The rear of a servo motor, 38 mm in diameter, stands 60 mm out of a 46 mm square aluminium tube and needs a cover that comes off without tools. Measured from the tube's mouth and the motor's axis, the tube offers a socket 43.2 mm square and 7.5 mm deep, with 2.5 mm corners, and grooves 0.6 mm deep, 18 mm wide at full depth, 3 to 6 mm inside, in its upper and lower walls. Two 5 mm leads run along one side, 25.7 mm from the axis and 3.3 mm above and below it, and turn outward near the mouth through a rubber bush 8 mm long that starts 10 mm from it; the bush's flap, 29 mm wide and 3 mm thick, closes the cover's wall between there and the mouth. The slider's body is 25 mm from the axis on the opposite side and the machine's plate 24 mm below; hands knock against the cover, UL 94 V-0 is required, and 10,000 are made a year.

V-0, snaps and a cable channel in one piece lead to an injection moulding in PC-ABS V0.

The cover is 46 mm square like the tube and 68.5 mm long, with 2.7 mm walls and nearly 6 mm free behind the motor. A channel stands 8 mm out on the leads' side. It begins 10 mm from the mouth, so that the leads can turn out, and its first 8 mm are the bush's seat.

Locating and holding are kept apart. Stiff lips, 7 mm long, enter the socket's corners with 0.1 mm of play and take knocks. Two tongues, 18 mm wide and 6 mm long, only keep the cover on; being shorter, they enter after the lips.

Slits 12 mm long free each tongue. Its barb must bend in by 0.5 mm, a strain of about 1.5 x 2.7 x 0.5 / 16² = 0.8%. The barbs and slits need two slides in the mould.

The cover comes off by a pull alone. Barbs with square backs would not yield to it, and the lower tongue, 1 mm above the machine's plate, is out of a finger's reach. Both backs therefore slope at 31° to the pull, 1 mm long for their 0.6 mm height. Each tongue is 2.7 mm thick up to the mouth but only 1.2 mm over the last 4 mm to its barb, so it takes about 2400 x 18 x 0.5 / (4 x ((16³ - 4³) / 2.7³ + 4³ / 1.2³)) = 22 N to bend in, and with a friction of 0.3 a pull of about 49 N frees both.

The part in build123d (millimetres):

```python
"""Motor cover."""

from build123d import *

MOULD_DRAFT = 0.6
MOTOR_D = 38
COVER_W = 46
COVER_R = 3.5
TUBE_WALL = 1.4
CATCH_Y = (3, 6)  # the tongues' grooves, from the tube's end
CATCH_PLAY = 0.25  # behind the barbs
CATCH_DEPTH = 0.6
CATCH_BACK = 1  # length of the barbs' sloped backs, which let a pull free them
SOCKET = (7.5, 2.5)  # depth and corner radius of the tube's mouth, which takes the motor cover's lips
SOCKET_LEAD = 0.4
SPIGOT_L = 7  # these lips, longer than the tongues so that they enter first
SPIGOT_PLAY = 0.1
CAP_L = 68.5
CAP_WALL = 2.7
CAP_DRAFT = 0.7  # inside
CAP_CORNER = 1.8  # inside
CAP_EDGE = 2.5
SLIT = (1, 12)
SLIT_PITCH = 19
DUCT_OUT = 8
DUCT_W = (28, 21)  # at the wall, outside
DUCT_END = (65.5, 61.5)  # at the wall, outside
DUCT_WALL = 2
DUCT_SEAT = (1.5, 8)  # wall and length at the lead bush
NOTCH = (29, 10)  # the channel ends short of the cover's mouth, so that the leads can turn out


def at_y(y):
    """The plane across the body at y; its sketch axes are x and z, its normal is -y."""
    return Plane.XZ.offset(-y)


def outline(corners):
    """A polygon of corners (u, v) or (u, v, radius)."""
    with BuildSketch() as shape:
        with BuildLine():
            Polyline([c[:2] for c in corners], close=True)
        make_face()
        for u, v, radius in (c for c in corners if len(c) == 3):
            fillet(shape.vertices().sort_by_distance((u, v, 0))[0], radius)
    face = shape.face()
    return face if face.normal_at().Z > 0 else -face


def window(u0, u1, v0, v1, radius=0):
    return outline([(u, v, radius) if radius else (u, v) for u, v in ((u0, v0), (u1, v0), (u1, v1), (u0, v1))])


def duct_section(inset, inner):
    """The cable channel on the cover's -x side, as far in as x = inner."""
    wall, root, crest = -COVER_W / 2, DUCT_W[0] / 2 - inset, DUCT_W[1] / 2 - inset
    lean = (DUCT_W[0] - DUCT_W[1]) / 2 / DUCT_OUT
    half = [(inner, root + lean), (wall + 1, root + lean), (wall - DUCT_OUT + inset, crest + inset * lean, max(2.8 - inset, 1))]
    return outline([*half, *((c[0], -c[1], *c[2:]) for c in reversed(half))])


def cap_form(wall, duct_wall):
    """The motor cover's outside, or with walls its room; y = 0 is its mouth."""
    with BuildPart() as duct:
        with BuildSketch(at_y(0)):
            add(duct_section(duct_wall, -MOTOR_D / 2 + 3))
        extrude(amount=CAP_L, taper=MOULD_DRAFT)
        split(bisect_by=Plane((-COVER_W / 2, duct_wall * 1.1 - DUCT_END[0], 0), z_dir=(DUCT_END[0] - DUCT_END[1], DUCT_OUT, 0)), keep=Keep.TOP)
        split(bisect_by=at_y(wall + 1 - CAP_L), keep=Keep.BOTTOM)
        if not wall:
            nose = duct.faces().filter_by(lambda f: f.normal_at().Y < -0.5 and f.normal_at().X < -0.2)[0]
            fillet([e for e in nose.edges() if e.center().X < -COVER_W / 2], 1.5)
    with BuildPart() as form:
        with BuildSketch(at_y(0)):
            RectangleRounded(COVER_W - 2 * wall, COVER_W - 2 * wall, CAP_CORNER if wall else COVER_R)
        extrude(amount=CAP_L - wall, taper=CAP_DRAFT if wall else MOULD_DRAFT)
        fillet(form.edges().group_by(Axis.Y)[0], 0.8 if wall else CAP_EDGE)
        add(duct.part)
    return form.part


def cap_room():
    with BuildPart() as room:
        add(cap_form(CAP_WALL, DUCT_WALL))
        with BuildSketch(at_y(0)):  # the notch, which the lead bush closes
            add(window(-COVER_W, -MOTOR_D / 2, -NOTCH[0] / 2, NOTCH[0] / 2))
        extrude(amount=NOTCH[1], taper=MOULD_DRAFT)
        with BuildSketch(at_y(-NOTCH[1])):  # the lead bush's seat
            add(duct_section(DUCT_SEAT[0], -MOTOR_D / 2))
        extrude(amount=DUCT_SEAT[1], taper=MOULD_DRAFT)
    return room.part


def cap_lips():
    """Stiff lips round all four corners: they locate the cover in the tube and take a hand's push, so that the tongues only have to keep it on."""
    inside, outside = COVER_W - 2 * CAP_WALL, COVER_W - 2 * (TUBE_WALL + SPIGOT_PLAY)
    with BuildPart() as lips:
        with BuildSketch(at_y(0)):
            RectangleRounded(outside, outside, SOCKET[1] + SPIGOT_PLAY)
        extrude(amount=-SPIGOT_L, taper=MOULD_DRAFT)
        chamfer(lips.edges().group_by(Axis.Y)[-1], SOCKET_LEAD)
        with BuildSketch(at_y(0)):
            RectangleRounded(inside, inside, CAP_CORNER)
            Rectangle(SLIT_PITCH + SLIT[0], COVER_W)
            add(window(-COVER_W, 0, -NOTCH[0] / 2, NOTCH[0] / 2))
        extrude(amount=-SPIGOT_L, taper=-MOULD_DRAFT, mode=Mode.SUBTRACT)
    return lips.part


inside, outside = COVER_W / 2 - CAP_WALL, COVER_W / 2 - TUBE_WALL - SPIGOT_PLAY
barb, hook, length = outside + CATCH_DEPTH, CATCH_Y[0] + CATCH_PLAY, CATCH_Y[1]
tongue = [(0, inside), (length, inside + 0.07), (length, inside + 0.6), (hook + CATCH_BACK + 0.2, barb), (hook + CATCH_BACK, barb), (hook, outside), (0, outside)]
with BuildPart() as cover:
    add(cap_form(0, 0))
    add(cap_room(), mode=Mode.SUBTRACT)
    with Locations(*[(s * SLIT_PITCH / 2, -SLIT[1] / 2, 0) for s in (-1, 1)]):
        Box(*SLIT, COVER_W, mode=Mode.SUBTRACT)
    with BuildSketch(Plane.YZ):  # two snap tongues
        add([outline([(y, s * z) for y, z in tongue]) for s in (-1, 1)])
    extrude(amount=(SLIT_PITCH - SLIT[0]) / 2, both=True)
    add(cap_lips())

result = cover.part
```
